In a robot's wrist drive, a pinion with 21 teeth of module 2 must turn a 25 mm tube at a third of its speed, in grease, with up to 39 N m on the tube. The axes are 84 mm apart. Lengths count along the tube from the face of its ball bearing. A wall ends at 14 mm and leaves a 41 mm hole round the tube. The pinion spans 17 to 35 mm, and the end of a hollow shaft, 45 mm across, lies at 37 mm. A 5 mm key sits in the tube from 12 to 30 mm. A second shaft, 26 mm across, passes 84 mm from the tube on the other side. One wheel goes into each of 300 robots a year.

A third of the speed means 63 teeth, and 42 + 126 mm of pitch diameters give the 84 mm between axes. The tips are 130 mm across and pass the second shaft with 6 mm to spare.

The teeth are 16 mm wide, 1 mm inside the pinion at each end. They carry 39 / 0.063 = 620 N, which is light for case-hardened 16MnCr5. They are hobbed and hardened but not ground, so 0.22 mm of backlash allows for distortion.

A hub 37 mm across runs back through the wall's hole, with 2 mm of air, and rests against the bearing. That sets the wheel endwise without a spacer and gives the bore 34 mm of length on the tube. Retaining compound in the bore keeps the wheel from sliding the other way, where the hollow shaft is 3 mm off. The keyway is broached right through, and the bore is ground after hardening.

CAD program (CadQuery, mm):

```python
"""Axis 5 wheel. The tube runs along z, and the bearing's face, from which the brief counts, lies at z = 774.05."""

import math
import cadquery as cq

KEYS = {5: (5, 3, 2.3), 6: (6, 3.5, 2.8), 10: (8, 5, 3.3)}  # DIN 6885, by width: height, depth in the shaft, depth in the hub


def polar(r, angle, about=(0, 0)):
    return about[0] + r * math.cos(math.radians(angle)), about[1] + r * math.sin(math.radians(angle))


class Keyway:
    """A key in a shaft of diameter d along z, on its +x side, between two heights."""

    def __init__(self, d, width, start, end):
        self.d = d
        self.width = width
        self.start = start
        self.end = end


def key_slot(way):
    """The keyway of a hub."""
    return cq.Workplane(origin=(0, 0, way.start)).box(
        way.d / 2 + KEYS[way.width][2], way.width, way.end - way.start, centered=(False, True, False)
    )


def tip_radius(module, teeth):
    return module * (teeth + 2) / 2


FOREARM_FRONT = 757
SHAFT_BEARING_AT = 5.05
BEARINGS = {"3204": (20, 47, 20.6), "6005": (25, 47, 12), "6002": (15, 32, 9), "6302": (15, 42, 13), "3202": (15, 35, 15.9), "6908": (40, 62, 12), "6910": (50, 72, 12), "BS2-2210": (50, 90, 28)}
PRESSURE_ANGLE = 20
BACKLASH = 0.22


def half_tooth(module, teeth, radius, backlash):
    """Half the angle that an involute tooth spans at a radius, in degrees."""
    pitch, pressure = module * teeth / 2, math.radians(PRESSURE_ANGLE)
    angle = math.acos(min(1, pitch * math.cos(pressure) / radius))
    return math.degrees((math.pi * module - backlash) / (4 * pitch) + math.tan(pressure) - pressure - math.tan(angle) + angle)


def tooth_gap(module, teeth, start, end, backlash):
    """The gap between two teeth, about the +x axis of their wheel."""
    pitch = module * teeth / 2
    root, tip = pitch - 1.25 * module, pitch + 1.1 * module
    foot = max(root + 0.38 * module, pitch * math.cos(math.radians(PRESSURE_ANGLE)))
    flank = [polar(r, 180 / teeth - half_tooth(module, teeth, r, backlash)) for r in (foot, (foot + tip) / 2, tip)]
    floor = polar(root, 0.55 * (180 / teeth - half_tooth(module, teeth, foot, backlash)))
    return (
        cq.Workplane(origin=(0, 0, start))
        .moveTo(tip + module, 0)
        .lineTo(tip + module, flank[2][1])
        .lineTo(*flank[2])
        .threePointArc(flank[1], flank[0])
        .tangentArcPoint(floor, relative=False)
        .lineTo(floor[0], 0)
        .close()
        .extrude(end - start)
        .mirror("XZ", union=True)
    )


def spur_gaps(module, teeth, start, end, backlash=BACKLASH):
    """The gaps between the teeth, with one tooth on +x."""
    gap = tooth_gap(module, teeth, start, end, backlash).val()
    turns = [(k + 0.5) * 360 / teeth for k in range(teeth)]
    return cq.Compound.makeCompound([gap.rotate(cq.Vector(0, 0, 0), cq.Vector(0, 0, 1), turn) for turn in turns])


WRIST_WHEEL = 63
WRIST_MODULE = 2
WHEEL_SPAN = {4: (816, 836), 5: (792, 808)}
WHEEL_R = tip_radius(WRIST_MODULE, WRIST_WHEEL)
SEAT_FROM = FOREARM_FRONT + SHAFT_BEARING_AT
WHEEL_5_KEY, WHEEL_5_HUB = Keyway(25, 5, SEAT_FROM + BEARINGS["6005"][2], WHEEL_SPAN[5][1]), 18.5  # its hub lies against the tube's bearing

bore = WHEEL_5_KEY.d / 2
hub_face = WHEEL_5_KEY.start
back, front = WHEEL_SPAN[5]

wheel = (
    cq.Workplane("XZ")
    .moveTo(bore + 0.5, hub_face)
    .lineTo(WHEEL_5_HUB - 2, hub_face)
    .lineTo(WHEEL_5_HUB, hub_face + 2)
    .lineTo(WHEEL_5_HUB, back - 1)
    .tangentArcPoint((WHEEL_5_HUB + 1, back), relative=False)
    .lineTo(WHEEL_R - 0.5, back)
    .lineTo(WHEEL_R, back + 0.5)
    .lineTo(WHEEL_R, front - 0.5)
    .lineTo(WHEEL_R - 0.5, front)
    .lineTo(bore + 0.5, front)
    .lineTo(bore, front - 0.5)
    .lineTo(bore, hub_face + 0.5)
    .close()
    .revolve(360, (0, 0, 0), (0, 1, 0))
    .cut(spur_gaps(WRIST_MODULE, WRIST_WHEEL, back, front))
    .cut(key_slot(WHEEL_5_KEY))
)

result = wheel
```
